Each track of a 670 kg crawler has its wheels hung from one lengthwise member, 48 a year. Lengths count from its front end, heights from its underside. Cross tubes 70 mm square, with undersides at 40 mm, hold it at 0 to 70 from the inner side and at 1,075 to 1,145, where the tube passes right across.

A 50 mm square tensioner tube with a 3 mm end cap lies along the top, its axis at 80 mm height, and ends at 298. Plates for the wheels are welded below and for a roller above, at 585. Further plates, welded on, close both ends. Wheels rise 17 mm beside the member, with 90 mm between them.

At worst the whole 6.57 kN bears on one of seven wheels, which sit every 180 mm from 30 on, while the tensioner bends the front support with 0.8 kN m in the same sense.

The wheels leave 90 mm, so I take an 80 × 80 × 4 mm tube with 5 mm clear on each side. It is 6061-T6, which keeps 115 MPa beside the many welds.

The tensioner's axis lies level with the beam's top, so a 50.08 mm wide slot, 304 mm long, lets that tube halfway in. The slot's rear end is the weakest section, with 17.4 cm³ left. With the third wheel loaded, the weight gives 1.18 kN m there and the tensioner 0.60, together 102 MPa. At mid-length, under the fourth wheel, the full section sees 74.

At the rear, the upper 40 mm is milled away over 70 mm, so the cross tube drops into a seat. The tube is sawn to 1,145 mm, and only slot and seat are milled. Two 5 mm vents in the underside serve the closed tube.

CAD program (CadQuery, mm):

```python
"""Beam. X runs rearward from its front end; z = 0 is at mid-height, 40 mm above the underside."""

import cadquery as cq

HULL_BOTTOM = 180
TUBE, RAIL_H, TUBE_R = 70, 50, 3
CAP_T = 3
CROSS_X = (380, 1455)
CROSS_Z0 = HULL_BOTTOM + RAIL_H
VENT = 5
WHEEL_X0 = 375
WHEEL_PITCH = 180
WHEELS = 7
WHEEL_X = [WHEEL_X0 + k * WHEEL_PITCH for k in range(WHEELS)]
BEAM, BEAM_X0, BEAM_TOP = 80, CROSS_X[0] - TUBE / 2, 270
BEAM_WALL = 4
BEAM_X1 = CROSS_X[1] + TUBE / 2
GUIDE = 50
GUIDE_X1 = 640
GUIDE_SLOT, SLOT_R = GUIDE + 0.08, 6  # the slot is milled to suit each lot of tube


def block(x0, x1, y0, y1, z0, z1):
    return cq.Workplane("XY", origin=(x0, y0, z0)).box(x1 - x0, y1 - y0, z1 - z0, centered=False)


def box_section(plane, w, h, wall, length, r=TUBE_R):
    outer = cq.Workplane(plane).rect(w, h).extrude(length).edges("|X").fillet(r)
    bore = cq.Workplane(plane).rect(w - 2 * wall, h - 2 * wall).extrude(length)
    return outer.cut(bore)


BEAM_HOLES = [(x - BEAM_X0, 0) for x in (WHEEL_X[0] + WHEEL_PITCH / 2, WHEEL_X[-1] - WHEEL_PITCH / 2)]

beam = box_section("YZ", BEAM, BEAM, BEAM_WALL, BEAM_X1 - BEAM_X0)

# the tension guide is let into the top
guide_slot = (
    cq.Workplane("XY", origin=(0, 0, BEAM / 2))
    .rect(2 * (GUIDE_X1 + CAP_T + SLOT_R - BEAM_X0), GUIDE_SLOT)
    .extrude(-BEAM_WALL)
    .edges("|Z")
    .fillet(SLOT_R)
)
beam = beam.cut(guide_slot)

# seat of the rear cross tube
beam = beam.cut(
    block(BEAM_X1 - TUBE - BEAM_X0, BEAM_X1 - BEAM_X0, -BEAM / 2, BEAM / 2, CROSS_Z0 - BEAM_TOP + BEAM / 2, BEAM / 2)
)

vents = (
    cq.Workplane("XY", origin=(0, 0, -BEAM / 2))
    .pushPoints(BEAM_HOLES)
    .circle(VENT / 2)
    .extrude(BEAM_WALL + 1)
)
beam = beam.cut(vents)

result = beam
```
